I need a support for one end of a guide shaft; the undriven end of a moving beam rides on that shaft. Take the top face of a 20 mm slot profile, on the slot's centre line, as datum. The slot mouth is 6.2 mm wide and holds a loose M4 slot nut whose thread starts 1.2 mm down.

The shaft is ground steel, 10 mm in diameter, parallel to the slot, with its axis 16 mm up. At its end it has a flat 11 mm long, 3.5 mm above the axis, and a vertical 4.5 mm cross hole 5.5 mm from the end. The shaft stops 0.5 mm short of the profile's end. The beam's bushing housing comes to within 29 mm of that end.

The shaft carries up to 40 N, downward only. Dry indoor use. 200 a year.

The shaft already has a flat and a cross hole, so one M4 screw can do everything. Its head bears on the flat and pulls shaft and block down onto the profile together. An 8 mm counterbore therefore runs from the top down to the shaft's axis, and a 4.5 mm hole goes on to the slot nut.

The block is 16 mm wide, 12 mm long and 28 mm high, milled from 6061-T6. That leaves 3 mm beside the 10 mm bore, plenty for 40 N. A tongue 6 mm wide and 1 mm high keeps the bore in line with the slot and ends above the nut's thread. The screw hole is drilled first and the bore reamed across it, so the reamer leaves the seat clean. A 0.5 mm lead-in on one side helps the shaft in.

The part in build123d (millimetres):

```python
"""Shaft block. One screw bears on the shaft's flat and draws shaft and block down onto the profile."""

from build123d import *

CLEARANCE = {3: 3.4, 4: 4.5, 5: 5.5}
COUNTERBORE = {3: 6, 4: 8, 5: 10}
HEAD_SINK = {3: 3, 4: 4.4, 5: 5.2}
LEAD_IN = 0.5
TONGUE_W = 6
TONGUE_H = 1
SHAFT_D = 10
SHAFT_Z = 16
END_BLOCK_W = 16
END_BLOCK_L = 12
SHAFT_BLOCK_H = 28
Y = Vector(0, 1, 0)
Z = Vector(0, 0, 1)
UNDER_TOP = (Align.CENTER, Align.CENTER, Align.MAX)


def at(point, z=Z, x=None):
    """A place whose z axis points along z."""
    return Plane(point, x_dir=x, z_dir=z).location


def block(x, y, z, mode=Mode.ADD):
    """A box between limits; a single number is a width about 0."""
    spans = [v if isinstance(v, tuple) else (-v / 2, v / 2) for v in (x, y, z)]
    with Locations(tuple(sum(v) / 2 for v in spans)):
        Box(*(abs(b - a) for a, b in spans), mode=mode)


def drill(points, normal, d, depth):
    """Holes from points on a face with this outward normal."""
    with Locations(*[at(p, normal) for p in points]):
        Cylinder(d / 2, depth, align=UNDER_TOP, mode=Mode.SUBTRACT)


def counterbore(points, normal, size, depth, sink=None):
    drill(points, normal, CLEARANCE[size], depth)
    drill(points, normal, COUNTERBORE[size], sink or HEAD_SINK[size])


def lead_in(point, normal, d, size=LEAD_IN):
    with Locations(at(point, normal)):
        Cone(d / 2, d / 2 + size, size, align=UNDER_TOP, mode=Mode.SUBTRACT)


with BuildPart() as support:
    block(END_BLOCK_W, END_BLOCK_L, (0, SHAFT_BLOCK_H))
    block(TONGUE_W, END_BLOCK_L, (-TONGUE_H, 0))
    drill([(0, END_BLOCK_L / 2, SHAFT_Z)], Y, SHAFT_D, END_BLOCK_L)
    lead_in((0, END_BLOCK_L / 2, SHAFT_Z), Y, SHAFT_D)
    counterbore([(0, 0, SHAFT_BLOCK_H)], Z, 4, SHAFT_BLOCK_H + TONGUE_H, SHAFT_BLOCK_H - SHAFT_Z)

result = support.part
```
